- Orange light window in the nose of a toy quadcopter; it shows the pilot which way the craft faces.
- Datum: craft's centre line and floor; x sideways, y to the tail, z up.
- Opening in the 1 mm shell, seen from the front: a U whose band runs from z 60.8 to 64.6, with ends rising to z 69.9 at x ±14 to ±15.6.
- The shell's outer skin is curved. On the centre line it lies at y -49.3 (z 61) and -47 (z 65.6); at x 15.5 it lies about 2.3 mm further back.
- A lamp board 22 mm wide stands behind it at y -41.5, centred on z 62.
- It is fitted from inside, and must not push out or in when the nose hits a wall.
- 100,000 a year.

The lens must pass light and take knocks on the nose, so it is tinted polycarbonate, injection moulded.

It fills the U with 0.1 mm of gap all round, and its face follows the skin 0.1 mm below it, so the edge of the shell takes a scrape first. The body is 2 mm thick, about half of it in the shell's wall and the rest behind it.

Behind the wall a flange 24 mm wide runs from z 59.6 to 65.8. It overlaps the opening by 1.2 mm above and below. It stops the lens coming out forwards and gives the glue a hidden seat; the glue holds it against a push inwards. The two rising ends have no flange.

The back keeps about 3 mm or more from the lamp board on the centre line, which leaves room for its LEDs. The mould opens along the craft and parts in the flange, out of sight.

CAD program (CadQuery, mm):

```python
"""Nose lens."""

import cadquery as cq

SEAM = 57  # height of the parting between the shells
WALL = 1.0
RAIL_STEPS = [0, 4, 9, 18, 33, 51, 77, 101, 115, 122]
RIDGE = [(0, -50, 57), (0, -49.3, 61), (0, -47, 65.6), (0, -41, 72), (0, -28, 78.9), (0, -10, 81.1), (0, 16, 77.3), (0, 39, 70.2), (0, 51, 63.4), (0, 54, 57)]
CREASE = [(4, -49.95, 57), (4, -49.25, 61), (4.2, -46.95, 65.6), (4.8, -40.9, 71.9), (6.8, -27.8, 78), (8.5, -10, 79.6), (8.3, 16, 75.9), (6, 38.7, 69.5), (4.4, 50.8, 63.2), (4, 53.9, 57)]
CHEEK = [(10, -49.4, 57), (10, -48.7, 61), (10.2, -46.4, 65.5), (10.7, -40.4, 71.2), (12, -27.4, 75.4), (13.2, -10, 75.4), (13, 16, 72), (11, 38, 67.3), (9.3, 50, 62.5), (9, 53.2, 57)]
SHOULDER = [(15.5, -47.6, 57), (15.5, -47, 61), (15.7, -44.8, 65.2), (16.2, -39.3, 70), (17.2, -27, 72.8), (18.1, -10, 72), (17.9, 16, 68.7), (15.9, 37, 65), (14.1, 48.6, 61.5), (13.5, 51.6, 57)]
WAIST = [(18, -45.4, 57), (18.3, -44, 57), (18.8, -41.4, 57), (19.7, -36.5, 57), (21, -25.5, 57), (21.8, -10, 57), (21.6, 16, 57), (19.4, 35.5, 57), (17.1, 45.5, 57), (16.1, 49.2, 57)]
BEAD = [(0.3, 0.8), (1.5, 0.7), (1.9, -0.4)]  # the raised edge of each flank: outward, and off the skin
NOSE_WINDOW = [(12.8, 60.8), (15, 61.5), (15.6, 68.9), (14.1, 69.9), (13.4, 65.3), (12.6, 64.6)]
NOSE_FLANGE = [(12, 59.6), (12, 65.8)]
NOSE_BACK = -32


def sewn(faces):
    return cq.Solid.makeSolid(cq.Shell.makeShell(faces)).fix()


def both_sides(points):
    return [*points, *((-a, b) for a, b in reversed(points))]


def rail(points):
    return cq.Edge.makeSpline([cq.Vector(p) for p in points], parameters=RAIL_STEPS)


def sunk(rails, wall):
    """The rails of a faceted skin, moved inward by the wall."""
    steps = [a + (b - a) * k / 2 for a, b in zip(RAIL_STEPS, RAIL_STEPS[1:]) for k in (0, 1)] + RAIL_STEPS[-1:]
    grid = [[r.positionAt(s, mode="parameter") for s in steps] for r in rails]
    moved = []
    for i, row in enumerate(grid):
        points = []
        for k, p in enumerate(row):
            along = rails[i].tangentAt(steps[k], mode="parameter")
            before = p - grid[i - 1][k] if i else cq.Vector(1, 0, 0)
            after = grid[i + 1][k] - p if i + 1 < len(grid) else before
            m, n = (across.cross(along).normalized() for across in (before, after))
            if i + 1 == len(grid):
                m = n = cq.Vector(along.y, -along.x, 0).normalized()
            q = p - (m + n) * (wall / (1 + m.dot(n)))
            points.append(cq.Vector(q.x if i else 0, q.y, SEAM if abs(p.z - SEAM) < 1e-6 else q.z))
        moved.append(cq.Edge.makeSpline(points, parameters=steps))
    return moved


def skin(rails):
    if len(rails) == 2:
        return cq.Face.makeRuledSurface(*rails)
    return cq.Solid.makeLoft([cq.Wire.assembleEdges([r]) for r in rails]).Faces()[0]


def hull(wall):
    corner = []
    for p, q in zip(SHOULDER, CHEEK):
        p, q = cq.Vector(p), cq.Vector(q)
        corner.append(p + (p - q).normalized() * BEAD[1][0])
    rails = sunk([rail(r) for r in (RIDGE, CREASE, CHEEK, corner, WAIST)], wall)
    facets = [skin(group) for group in (rails[:2], rails[1:4], rails[3:])]
    rim = [e for f in facets for e in f.Edges() if all(abs(e.positionAt(t).z - SEAM) < 1e-3 for t in (0.2, 0.5, 0.8))]
    floor = cq.Face.makeFromWires(cq.Wire.assembleEdges([*rim, *(e.mirror("YZ") for e in rim)]))
    return cq.Workplane(obj=sewn([*facets, *(f.mirror("YZ") for f in facets), floor]))


def nose_prism(outline, grow=0.0):
    """The nose lens's U, drawn through the nose from the front."""
    face = cq.Workplane("XZ", origin=(0, -60, 0)).polyline(both_sides(outline)).close()
    if grow:
        face = face.offset2D(grow, "intersection")
    return face.extrude(-(NOSE_BACK + 60))


flange = hull(WALL + 0.03).intersect(nose_prism(NOSE_FLANGE))
lens = (
    hull(0.1)
    .intersect(nose_prism(NOSE_WINDOW, -0.1))
    .union(flange)
    .cut(hull(2 * WALL + 0.1))
)

result = lens
```
